Please design the pin that links a syringe's plunger to the pump carriage behind the panel of our sampler.

Distances run forward from the carriage's face, which has an M6 thread 9.5 mm deep. The pin passes through a vertical slot 12 mm wide, in a panel that lies from 3 to 13 mm, and travels 60 mm along it. The plunger ends in an eye that begins at 26.5 mm, is 7 mm long and has a 4.1 mm hole in line with the pin. An M4 thumb screw, which reaches 6 mm past the eye, fixes it to the pin's end.

The pump stops itself when the plunger's force reaches 175 N, up or down. The area gets drips of saline, and the black panel behind should hide the pin. One per instrument, 400 a year.

The force acts at the eye's middle, 30 mm from the carriage, so the fixing sees 5.3 N m. A bare M6 stud would take all of that in bending. An 11 mm collar bears on the carriage instead. If it tips about its rim, the stud is pulled with 5.3 N m / 5.5 mm = 950 N, or 55 MPa in its 4.7 mm neck.

The collar is 5 mm long and enters the slot with 0.5 mm a side. A cone then brings the pin down to 8 mm. At the foot of that part the stress is 175 N × 23.5 mm / 50 mm³ = 82 MPa.

Two flats, 7 mm apart, lie from 14.5 to 20.5 mm, just in front of the panel, so a spanner reaches them. The end has an M4 thread 8 mm deep.

Stainless 303 turns well and stands occasional drips, if they are wiped off. It is turned from both ends, the flats are milled, and it is blackened.

The part in build123d (millimetres):

```python
"""Drive pin."""

from math import radians, tan
from build123d import *

UP = (0, 0, 1)
REAR = (1, 0, 0)
BOTH = (-1, 1)
PITCH = {2.5: 0.45, 3: 0.5, 4: 0.7, 6: 1}
PUMP_X = 106
YOKE_X = (-21, 14)
SYRINGE_X = 55
PIN_D = 8
EYE_L = 7
PIN_THREAD, PIN_NECK, PIN_STUD, PIN_COLLAR_D, PIN_COLLAR_L = 6, 4.7, 8.5, 11, 5


def slope(angle):
    return tan(radians(angle))


def seat(spot, way):
    """A place at spot whose z axis points along way; on an upright face its y axis points up."""
    return Plane(spot, x_dir=REAR if abs(way[2]) > 0.5 else (-way[1], way[0], 0), z_dir=way).location


def block(xs, ys, zs, mode=Mode.ADD):
    with Locations([(min(xs), min(ys), min(zs))]):
        Box(abs(xs[1] - xs[0]), abs(ys[1] - ys[0]), abs(zs[1] - zs[0]), align=Align.MIN, mode=mode)


def about(width, middle=0):
    return middle - width / 2, middle + width / 2


def revolved(outline, mode=Mode.ADD):
    """Turns an outline of (diameter, z) about the z axis."""
    with BuildSketch(Plane.XZ) as half:
        Polygon(*[(d / 2, z) for d, z in outline], align=None)
    revolve(half.sketch, Axis.Z, mode=mode)


def holes(spots, way, steps, lead=0, point=False):
    """Stepped holes, (diameter, depth) from the mouth down, in a face that looks along way."""
    outline, top = [(0, 0), (steps[0][0] + 2 * lead, 0)], lead
    for d, depth in steps:
        outline += [(d, -top), (d, -depth)]
        top = depth
    outline.append((0, -top - point * steps[-1][0] / 2 / slope(59)))
    with BuildPart(mode=Mode.PRIVATE) as cutter:
        revolved(list(dict.fromkeys(outline)))
    with Locations([seat(spot, way) for spot in spots]):
        add(cutter.part, mode=Mode.SUBTRACT)


def tapped(spots, way, d, depth):
    """Blind threads, drilled four pitches deeper."""
    holes(spots, way, [(d, depth), (d - PITCH[d], depth + 4 * PITCH[d])], point=True)


PIN_L = PUMP_X + YOKE_X[0] - SYRINGE_X - EYE_L / 2

with BuildPart() as pin:
    revolved([(0, -PIN_STUD), (PIN_NECK, -PIN_STUD), (PIN_THREAD, 0.7 - PIN_STUD), (PIN_THREAD, -1.5), (PIN_NECK, -1.5), (PIN_NECK, 0), (PIN_COLLAR_D, 0), (PIN_COLLAR_D, PIN_COLLAR_L),
              (PIN_D, PIN_COLLAR_L + 1.5), (PIN_D, PIN_L - 0.3), (PIN_D - 0.6, PIN_L), (0, PIN_L)])
    tapped([(0, 0, PIN_L)], UP, 4, 8)
    for side in BOTH:  # spanner flats
        block((side * 3.5, side * PIN_D), about(PIN_D), (PIN_L - 12, PIN_L - 6), Mode.SUBTRACT)

result = pin.part
```
